Design the tongue for a toy dinosaur's lower jaw, 60,000 a year. It is there for looks, but a child will pull at it.

Measured from the front hole, on the jaw's middle line:
- The tongue lies on a flat plate 1.4 mm thick, which lies on a jaw deck 1.6 mm thick. The jaw is hollow below.
- Both have 2.66 mm holes, one at the datum and one 13 mm behind it.
- The inner faces of the lower teeth stand 10.7 mm ahead on the middle line. To each side they stand 8.4 mm away at 2 mm behind the datum, 9.6 mm at 11 mm, and 10.2 mm at 19.5 mm.
- The plate ends about 20 mm behind the datum.
- Water drips on it from a mist outlet above.

A tongue that a finger meets first should be soft and round, so this is a solid PVC moulding with a flat underside. It is 26 mm long, 13 mm wide at the root and about 4 mm high, and narrows toward a rounded tip. That leaves nearly 3 mm to the teeth at each side. A furrow along the middle makes it read as a tongue. The program sinks the control points there by 0.6 mm; the smooth skin follows them only in part, and the furrow ends about 0.3 mm below its banks.

Two 2.6 mm pegs stand under it. They are 3.5 mm long, so they pass through the plate and the deck and end 0.5 mm below. They locate the plate on the jaw as well as the tongue on the plate. Two pegs stop it from turning, and with glue round them a pull loads the joint along the pegs instead of peeling an edge.

The part in CadQuery (millimetres):

```python
"""Tongue. The front hole is at x = -122, y = 0; x runs to the rear, and z up from the top of the plate."""

import math
import cadquery as cq

SKIN_DRAFT = 3
GRAIN = 1  # between the control points of a skin
THIN_WALL = 1.6

TOOTH_BAND = 1.4
TONGUE_PEGS = (-122, -109)
TONGUE_PEG = 2.6
TONGUE = ((-102, 6.5, 3.6), (-110, 6.5, 3.8), (-119, 5.5, 3.2), (-128, 4, 2.4))  # x, half the width, height
TONGUE_DOMES = (3, 5)
ROUNDNESS = 2.4  # exponent of the superellipse of a section
FURROW = (-0.6, 2, -124, -105)  # height, radius, and the ends in x


def pairwise(items):
    return list(zip(items, items[1:]))


def running(steps):
    """The marks that the steps reach, from 0."""
    marks = [0]
    for step in steps:
        marks.append(marks[-1] + step)
    return marks


def span(marks, mark):
    """The number of the gap between marks in which a mark lies."""
    return min(sum(m <= mark for m in marks), len(marks) - 1) - 1


def between(table, marks, mark):
    """The line of a table at a mark, read off straight between its neighbours."""
    k = span(marks, mark)
    part = (mark - marks[k]) / (marks[k + 1] - marks[k])
    return [a + (b - a) * part for a, b in zip(table[k], table[k + 1])]


def faired(rows, count):
    """Many rows, on a smooth curve through the few that are given."""
    gaps = [math.dist(a[:2], b[:2]) for a, b in pairwise(rows)]
    rates = [[(v - u) / gap for u, v in zip(a, b)] for (a, b), gap in zip(pairwise(rows), gaps)]
    slopes = [rates[0], *([(p + q) / 2 for p, q in zip(a, b)] for a, b in pairwise(rates)), rates[-1]]
    marks, out = running(gaps), []
    for i in range(count + 1):
        mark = marks[-1] * i / count
        k = span(marks, mark)
        t, gap = (mark - marks[k]) / gaps[k], gaps[k]
        out.append([(1 + 2 * t) * (1 - t) ** 2 * a + t * (1 - t) ** 2 * gap * p + t * t * (3 - 2 * t) * b + t * t * (t - 1) * gap * q
                    for a, b, p, q in zip(rows[k], rows[k + 1], slopes[k], slopes[k + 1])])
    return out


def sections(rows, domes, step):
    """Rows at even steps; each end is domed over the length given."""
    fine = faired(rows, 300)
    run = running([abs(fine[min(k + 1, 300)][0] - fine[max(k - 1, 0)][0]) / 2 for k in range(300)])
    turns = [math.radians(a) for a in range(4, 90, 2)]
    places = [(domes[0] - domes[0] * math.cos(t), math.cos(t)) for t in turns]
    places += [(domes[0] + (run[-1] - sum(domes)) * k / 300, 0) for k in range(301)]
    places += [(run[-1] - domes[1] + domes[1] * math.cos(t), math.cos(t)) for t in turns[::-1]]
    table = []
    for mark, out in places:
        x, half, high = between(fine, run, mark)
        table.append([x, half * math.sqrt(1 - out * out), high * (1 - out ** ROUNDNESS) ** (1 / ROUNDNESS)])
    marks = running([math.dist(a, b) for a, b in pairwise(table)])
    count = max(round(marks[-1] / step), 16)
    return [between(table, marks, marks[-1] * k / count) for k in range(count + 1)]


def furrow(x, y):
    """The height that the furrow adds to the skin at a place in plan."""
    height, radius, x0, x1 = FURROW
    gap = math.hypot(x - min(max(x, x0), x1), y)
    return height * math.cos(min(gap / radius, 1) * math.pi / 2) ** 2


def carved_section(row, count):
    """The points of one section, which stands on the parting plane, carved and drafted."""
    x, half, high = row
    lean, arch = math.tan(math.radians(SKIN_DRAFT)), []
    for k in range(121):
        c, s = math.cos(k * math.pi / 120), abs(math.sin(k * math.pi / 120))
        r = (abs(c) ** ROUNDNESS + s ** ROUNDNESS) ** (-1 / ROUNDNESS)
        arch.append((half - (half - min(lean * high, half / 2) * r * s) * r * c, high * r * s))
    marks = running([math.dist(a, b) for a, b in pairwise(arch)])
    plain = [between(arch, marks, marks[-1] * k / count) for k in range(count + 1)]
    carved = []
    for k, (u, z) in enumerate(plain):
        if 0 < k < count:
            way = math.atan2(plain[k + 1][1] - plain[k - 1][1], plain[k + 1][0] - plain[k - 1][0])
        else:
            way = math.pi / 2 * (-1 if k else 1)
        rise = furrow(x, half - u)
        carved.append([u - rise * math.sin(way), z + rise * math.cos(way) if 0 < k < count else 0])
    for k in range(count // 2, count):
        for near, far, way in ((carved[k], carved[k + 1], 1), (carved[count - k], carved[count - k - 1], -1)):
            far[0] = near[0] + way * max(way * (far[0] - near[0]), min(lean * abs(far[1] - near[1]), 2 * half / count / 4))
    return [(x, half - u, z) for u, z in carved]


def draped(net):
    """A cubic spline face that follows a net of points and never overshoots it: the points are its control points."""
    def padded(line):
        return [line[0], (line[0] * 2 + line[1]) / 3, *line[1:-1], (line[-1] * 2 + line[-2]) / 3, line[-1]]

    points = [[cq.Vector(*p) for p in row] for row in net]
    columns = [padded(line) for line in zip(*(padded(row) for row in points))]
    degree = len(net) + len(columns) + 4  # more than there are points: the kernel then gives a cubic span for each gap
    face = cq.Face.makeSplineApprox(points, minDeg=degree, maxDeg=degree)
    surface = face._geomAdaptor()
    for j, column in enumerate(columns, 1):
        for i, point in enumerate(column, 1):
            surface.SetPole(i, j, point.toPnt())
    borders = columns[0], columns[-1], [column[0] for column in columns], [column[-1] for column in columns]
    for edge in face.Edges():
        curve = edge._geomAdaptor().Curve().BSpline()
        start, end = cq.Vector(curve.StartPoint()), cq.Vector(curve.EndPoint())
        border = min(borders, key=lambda line: (line[0] - start).Length + (line[-1] - end).Length)
        for i, point in enumerate(border, 1):
            curve.SetPole(i, point.toPnt())
    return face


def skin(rows, domes):
    """Half a sculpted body, on z = 0."""
    count = 2 * max(round(max(half + high for _, half, high in rows) * 0.8 / GRAIN), 6)
    hide = draped([carved_section(row, count) for row in sections(rows, domes, GRAIN)])
    rims, arches = [[edge for edge in hide.Edges() if (abs(edge.positionAt(0.5).z) < 1e-4) == flat] for flat in (True, False)]
    chords = [cq.Edge.makeLine(arch.startPoint(), arch.endPoint()) for arch in arches]
    outlines = [rims + chords, *([arch, chord] for arch, chord in zip(arches, chords))]
    flats = [cq.Face.makeFromWires(cq.Wire.assembleEdges(outline)) for outline in outlines]
    return cq.Solid.makeSolid(cq.Shell.makeShell([hide, *flats])).fix()


pegs = (
    cq.Workplane("XY")
    .pushPoints([(x, 0) for x in TONGUE_PEGS])
    .circle(TONGUE_PEG / 2)
    .extrude(-TOOTH_BAND - THIN_WALL - 0.5)
)

result = cq.Workplane(obj=skin(TONGUE, TONGUE_DOMES)).union(pegs)
```
